Carry every other part of a server power supply that slides into a bay and is itself 76 mm wide, 40 mm high for the outer 70 mm, then 38 mm. Datum: outer end's bottom centre, x right, y inward, z up. Handle pivots: y −8.5, z 19.3; 80 N on either, at x ±35.4. Panel screws: sides z 6 and 33, y 5.2 left, 12 right; floor (−10.5, 5.1). Earth stud: (−27, 29). Latch, left, z 33.4: rivet y 40.3, guide y 32, hook y 11.5 to 18.6. Board posts: (±31, 41), (±31, 332.5), (22, 166), (6, 98), (−31, 152), (−31, 220), (31, 258). Board edge, exposed: y 344, underside z 4. A full-height fan fills x above −5, y below 29. The lid's 0.8 mm skirts reach z 31; three 7.5 mm hooks a side start at y 91, 173, 255, sliding 9 mm; its screw: (−32.7, 50.5). Yearly need: 100,000.

Many holes and short flanges at this volume suit a progressive die, so the base is a U channel of 1 mm galvanised steel. Its walls run forward as round ears for the handle. At 80 N, acting about 2.1 mm off the sheet's middle, an ear 12.6 mm high sees 168/2.1 = 80 MPa.

Behind the high front part, the walls step in 1 mm so that the lid's skirts stay within 76 mm. Each L slot has an 8.8 mm mouth for a 7.5 mm hook. Two tabs bent in from the walls support the lid, and the left one has a drawn collar for its screw.

The floor is cut away under the fan, since fan and sheet together would exceed the height. At the inner end the walls continue to y 346 as guards, 2 mm past the board. The floor's end is turned up below the board and stops 0.8 mm short of it.

The part in CadQuery (millimetres):

```python
"""Base."""

from math import radians, tan
import cadquery as cq

WIDTH = 76
HEIGHT = 40
LENGTH = 336
FAN = 40
FAN_DEPTH = 28
BASE_T, PANEL_T, COVER_T = 1, 1, 0.8  # gauges
SIDE = WIDTH / 2
INSIDE = SIDE - BASE_T
RELIEF, CORNER = 1.2, 0.5
SKIRT_Y = 70.7
RIM_Z, RIM_ANGLE, RIM_TOP, RIM_END = 28.3, 30, 36.9, 334
FLOOR_END, GUARD_END, GUARD_Z = 336.5, 346, (0, 20)
UPTURN_HALF, UPTURN_Z = 26, 3.2  # the floor's end is turned up under the card edge and rides over the bay's sill
HOOKS_Y = (91, 173, 255)
HOOK_LENGTH = 7.5
COVER_SLIDE, HOOK_SLOT_Z = 9, (30.2, 31.6)  # L slots under the skirts
TAB_Y, TAB_REACH = (45.5, 55.5), 8.5
FAN_X = 15.1
BAY_X, BAY_Y = FAN_X - FAN / 2 - 0.4, PANEL_T + FAN_DEPTH + 0.6  # cut-outs for the fan in floor and cover
M3 = 3
CSK = 5.1
CSK_HOLE = 4
COLLAR = 1
PANEL_SCREW_Z = (6, 33)
PANEL_SCREW_Y = {-1: 5.2, 1: 12}  # by side
COVER_SCREWS = ((-10.5, 5.1), (-32.7, sum(TAB_Y) / 2))
FLOOR_SCREW = COVER_SCREWS[0]  # takes the push of the cord's plug from the panel into the floor
PIVOT_Y, PIVOT_Z, EAR_R = -8.5, 19.3, 6.3
PIVOT_TAIL = 2
LATCH_Z = 33.4
RIVET_Y = 40.3
RIVET_D = 3
GUIDE_Y = 32
GUIDE_BORE = 2.4
GUIDE_HEIGHT = 0.8
WINDOW_Y = (11.1, 19)
WINDOW_HEIGHT = 6.4
POST_X, POST_HOLE = 31, 4.2
REAR_POSTS = [(-POST_X, 332.5), (POST_X, 332.5)]
EARTH_POSTS = [(-POST_X, 41), (POST_X, 41), (22, 166)]  # the last between the heat sinks
POSTS = REAR_POSTS + EARTH_POSTS + [(6, 98), (-POST_X, 152), (-POST_X, 220), (POST_X, 258)]  # the last four carry the heavy parts
STUD_X = -27
STUD_Y = 29


def both_sides(half):
    """The corners of the right half, with their mirror image before them."""
    return [(-u, *rest) for u, *rest in reversed(half)] + half


WALL_X = SIDE - BASE_T / 2
TAB_Z = HEIGHT - COVER_T
HEAD_LINE = both_sides([(WALL_X, BASE_T / 2), (WALL_X, HEIGHT)])
RIM_LINE = both_sides([(WALL_X, BASE_T / 2), (WALL_X, RIM_Z), (WALL_X - BASE_T, RIM_Z + BASE_T / tan(radians(RIM_ANGLE))), (WALL_X - BASE_T, RIM_TOP)])
TAB_LINE = both_sides([(WALL_X, BASE_T / 2), (WALL_X, TAB_Z - BASE_T / 2), (SIDE - TAB_REACH, TAB_Z - BASE_T / 2)])
UPTURN_ROOT = LENGTH - 2.5 * BASE_T
UPTURN_LINE = [(UPTURN_ROOT, BASE_T / 2), (LENGTH - BASE_T / 2, BASE_T / 2), (LENGTH - BASE_T / 2, UPTURN_Z)]
TAB_ROOT = TAB_Z - 2.6 * BASE_T
HEAD_WALL = [  # y, z: the high front part of a wall, with the handle's ear and the notch for the screw tab
    (0, PIVOT_Z - EAR_R, CORNER), (PIVOT_Y - EAR_R, PIVOT_Z - EAR_R, 6), (PIVOT_Y - EAR_R, PIVOT_Z + EAR_R, 6), (0, PIVOT_Z + EAR_R, CORNER), (0, HEIGHT, CORNER),
    (TAB_Y[0] - RELIEF, HEIGHT, CORNER), (TAB_Y[0] - RELIEF, TAB_ROOT, CORNER), (TAB_Y[1] + RELIEF, TAB_ROOT, CORNER), (TAB_Y[1] + RELIEF, HEIGHT, CORNER),
    (SKIRT_Y - RELIEF, HEIGHT, 2.5), (SKIRT_Y - RELIEF, RIM_Z - 1, CORNER), (SKIRT_Y, RIM_Z - 1, CORNER)]
RIM_WALL = [(SKIRT_Y, RIM_TOP, CORNER)] + [  # y, z: the stepped-in rim, with an L slot for each hook
    (y + dy, z, CORNER) for y in HOOKS_Y for dy, z in (
        (COVER_SLIDE - 0.5, RIM_TOP), (COVER_SLIDE - 0.5, HOOK_SLOT_Z[1]), (-0.8, HOOK_SLOT_Z[1]), (-0.8, HOOK_SLOT_Z[0]),
        (COVER_SLIDE + HOOK_LENGTH + 0.8, HOOK_SLOT_Z[0]), (COVER_SLIDE + HOOK_LENGTH + 0.8, RIM_TOP))
] + [(RIM_END, RIM_TOP, CORNER), (RIM_END, RIM_Z - 1, CORNER), (LENGTH, RIM_Z - 1, CORNER), (LENGTH, GUARD_Z[1], 1)]
GUARD_ROOT = 2.6 * BASE_T
GUARD = [(GUARD_END, GUARD_Z[1], 2), (GUARD_END, GUARD_Z[0], 2), (FLOOR_END + RELIEF, GUARD_Z[0], CORNER),
         (FLOOR_END + RELIEF, GUARD_ROOT, CORNER)]
FLOOR_NOTCH = [(UPTURN_HALF + RELIEF, FLOOR_END), (UPTURN_HALF + RELIEF, UPTURN_ROOT)]  # x, y: beside the upturn


def outline(corners):
    """A polygon; a corner's third number is its fillet radius."""
    points = [c[:2] for c in corners]
    sketch = cq.Sketch().polygon([*points, points[0]])
    for u, v, radius in (c for c in corners if len(c) == 3):
        sketch = sketch.reset().vertices(cq.selectors.NearestToPointSelector((u, v, 0))).fillet(radius)
    return sketch.reset()


def bent(line, thickness):
    """The section of a sheet that is bent along its middle line."""
    points = [cq.Vector(*p) for p in line]
    steps = [(b - a).normalized() for a, b in zip(points, points[1:])]
    left, right = [], []
    for point, before, after in zip(points, steps[:1] + steps, steps + steps[-1:]):
        along = before + after
        aside = cq.Vector(-along.y, along.x) * (thickness / 2 / (1 + before.dot(after)))
        turn = before.cross(after).z
        radii = (thickness, 2 * thickness) if turn > 0 else (2 * thickness, thickness)
        for side, corner, radius in ((left, point + aside, radii[0]), (right, point - aside, radii[1])):
            side.append((corner.x, corner.y, radius) if turn else (corner.x, corner.y))
    return outline(left + right[::-1])


def across(y):
    """The x, z plane at y; it extrudes toward the front."""
    return cq.Workplane("XZ", origin=(0, y, 0))


# planes on the sheet's faces, with their normals pointing out of the metal; that of the floor is its inner face
left_wall = cq.Workplane("ZY", origin=(-SIDE, 0, 0))  # z, y
right_wall = cq.Workplane("YZ", origin=(SIDE, 0, 0))  # y, z
underside = cq.Workplane("YX")  # y, x
floor = cq.Workplane("XY", origin=(0, 0, BASE_T))
tab_top = cq.Workplane("XY", origin=(0, 0, TAB_Z))

head = across(SKIRT_Y - RELIEF / 2).placeSketch(bent(HEAD_LINE, BASE_T)).extrude(SKIRT_Y - PIVOT_Y + EAR_R)
rim = across(FLOOR_END).placeSketch(bent(RIM_LINE, BASE_T)).extrude(FLOOR_END - SKIRT_Y + RELIEF / 2)
walls = (
    cq.Workplane("YZ")
    .placeSketch(outline([(0, 0), *HEAD_WALL, *RIM_WALL, (GUARD_END, GUARD_Z[1]), (GUARD_END, 0)]))
    .extrude(WIDTH, both=True)
)
base = head.union(rim).intersect(walls)

guard = (
    cq.Workplane("YZ", origin=(INSIDE, 0, 0))
    .placeSketch(outline([*GUARD, (LENGTH, GUARD_ROOT), (LENGTH, GUARD_Z[1])]))
    .extrude(BASE_T)
)
base = base.union(guard).union(guard.mirror("YZ"))

tabs = across(TAB_Y[1]).placeSketch(bent(TAB_LINE, BASE_T)).extrude(TAB_Y[1] - TAB_Y[0])
base = base.union(tabs)

bay = outline([(BAY_X, -1), (WIDTH, -1), (WIDTH, BAY_Y), (BAY_X, BAY_Y, CORNER)])  # room for the fan
notch = outline(both_sides(FLOOR_NOTCH[::-1]))
base = base.cut(cq.Workplane("XY").placeSketch(bay, notch).extrude(GUARD_ROOT))

upturn = cq.Workplane("YZ").placeSketch(bent(UPTURN_LINE, BASE_T)).extrude(UPTURN_HALF, both=True)
base = base.union(upturn)

window = (
    cq.Workplane("YZ", origin=(-SIDE, sum(WINDOW_Y) / 2, LATCH_Z))
    .rect(WINDOW_Y[1] - WINDOW_Y[0], WINDOW_HEIGHT)
    .extrude(BASE_T)
    .edges("|X")
    .fillet(CORNER)
)
base = base.cut(window)

base = (
    base
    .copyWorkplane(underside).pushPoints([FLOOR_SCREW[::-1]]).cskHole(CSK_HOLE, CSK, 90, BASE_T)
    .copyWorkplane(left_wall).pushPoints([(z, PANEL_SCREW_Y[-1]) for z in PANEL_SCREW_Z]).cskHole(CSK_HOLE, CSK, 90, BASE_T)
    .copyWorkplane(right_wall).pushPoints([(PANEL_SCREW_Y[1], z) for z in PANEL_SCREW_Z]).cskHole(CSK_HOLE, CSK, 90, BASE_T)
    .copyWorkplane(left_wall).pushPoints([(LATCH_Z, RIVET_Y)]).cskHole(RIVET_D + 0.1, RIVET_D + 0.9, 90, BASE_T)
)

# drawn collars under the faces of the left wall and the screw tab
guide_collar = left_wall.pushPoints([(LATCH_Z, GUIDE_Y)]).circle((GUIDE_BORE + BASE_T) / 2).extrude(-(BASE_T + GUIDE_HEIGHT))
screw_collar = tab_top.pushPoints([COVER_SCREWS[1]]).circle((M3 + BASE_T) / 2).extrude(-(BASE_T + COLLAR))
base = (
    base.union(guide_collar).union(screw_collar)
    .copyWorkplane(left_wall).pushPoints([(LATCH_Z, GUIDE_Y)]).hole(GUIDE_BORE, BASE_T + GUIDE_HEIGHT)
    .copyWorkplane(tab_top).pushPoints([COVER_SCREWS[1]]).hole(M3, BASE_T + COLLAR)
)

base = (
    base
    .copyWorkplane(left_wall).pushPoints([(PIVOT_Z, PIVOT_Y)]).hole(PIVOT_TAIL + 0.1, BASE_T)
    .copyWorkplane(right_wall).pushPoints([(PIVOT_Y, PIVOT_Z)]).hole(PIVOT_TAIL + 0.1, BASE_T)
    .copyWorkplane(floor).pushPoints(POSTS).hole(POST_HOLE, BASE_T)
    .copyWorkplane(floor).pushPoints([(STUD_X, STUD_Y)]).hole(M3, BASE_T)
)

result = base
```
